- The visible underside of a round rain shower. It holds a silicone mat against the water and lets its nozzles through.
- Datum: centre of the outer face.
- The ABS shell has a recess 197.4 mm across and 3 mm deep, with a ledge 1.5 mm wide.
- Sixty ribs of the shell, 12 × 1.6 mm and radial, end 3 mm behind the face. They stand on radii 16, 32, 52 and 72 mm, with 6, 12, 18 and 24 to a circle, half a step off the x-axis.
- The mat has sixty 3.6 mm nozzles on radii 22, 42, 62 and 82 mm, in the same numbers, starting on the x-axis. They should stand 2 mm proud, for rubbing off lime.
- Water presses on the 188 mm mat with up to 0.5 bar, at 80 °C at most.
- Never opened again; 20,000 a year.

0.5 bar on a 188 mm circle is 1,390 N, which would bow a flat plate held only at its rim. The shell's ribs offer sixty more holding points, so the plate is welded to all of them as well as to the ledge. That calls for ABS, like the shell, and for bare faces, because plating would spoil the weld.

The plate is injection moulded, 196.8 mm across and 3 mm thick. It lies flush in the recess with 0.3 mm all round.

On its back are pointed ridges, 0.4 mm wide and 0.3 mm high, that melt first under ultrasound. One is a ring 195.7 mm across, over the ledge; sixty are straight, 11 mm long, one for each rib. With welds taken as 1 mm wide, the ribs alone offer 660 mm² and carry 2.1 MPa.

The nozzle holes are 3.8 mm, 0.1 mm clear all round, so the mat drops in and the nozzles can still flex when rubbed.

CAD program (CadQuery, mm):

```python
"""Head plate."""

from math import cos, radians, sin
import cadquery as cq

PLAY = 0.1
DIRECTOR = [(0.4, 0), (0.05, 0.3)]  # wide, high at root and tip: the 60 degree ridge that starts an ultrasonic weld, drawn into the piece on which it melts
PLATE_T = 3
NOZZLE_D = 3.6
HEAD_PLATE_D = 196.8
HEAD_SEAM = 195.7
HEAD_NOZZLES = [(22, 6), (42, 12), (62, 18), (82, 24)]
HEAD_RIBS, WELD_RIB = [(16, 6), (32, 12), (52, 18), (72, 24)], (12, 1.6)  # ribs between the nozzles tie the plate to the shell: circle's radius, count; long, thick


def polar(radius, angle):
    return radius * cos(radians(angle)), radius * sin(radians(angle))


def director(diameter, z):
    """An energy director along a circle, on the face at z"""
    profile = [(diameter / 2 + u, z + v) for u, v in ridge]
    return cq.Workplane("XZ").polyline(profile).close().revolve(360, (0, 0), (0, 1))


def nozzles(rings):
    return [polar(radius, k * 360 / count) for radius, count in rings for k in range(count)]


d = HEAD_PLATE_D
rings = HEAD_NOZZLES
seam = HEAD_SEAM

ridge = [(way * w / 2, rise) for way in (1, -1) for w, rise in DIRECTOR[::way]]
rib = (
    cq.Workplane("YZ")
    .polyline([(u, PLATE_T + v) for u, v in ridge])
    .close()
    .extrude(WELD_RIB[0] / 2 - 0.5, both=True)
    .val()
)

plate = (
    cq.Workplane("XY")
    .circle(d / 2)
    .pushPoints(nozzles(rings))
    .circle(NOZZLE_D / 2 + PLAY)
    .extrude(PLATE_T)
    .union(director(seam, PLATE_T))
)
for radius, count in HEAD_RIBS:
    ribs = (
        cq.Workplane("XY")
        .polarArray(radius, 180 / count, 360, count)
        .eachpoint(lambda place: rib.moved(place))
    )
    plate = plate.union(ribs)

result = plate
```
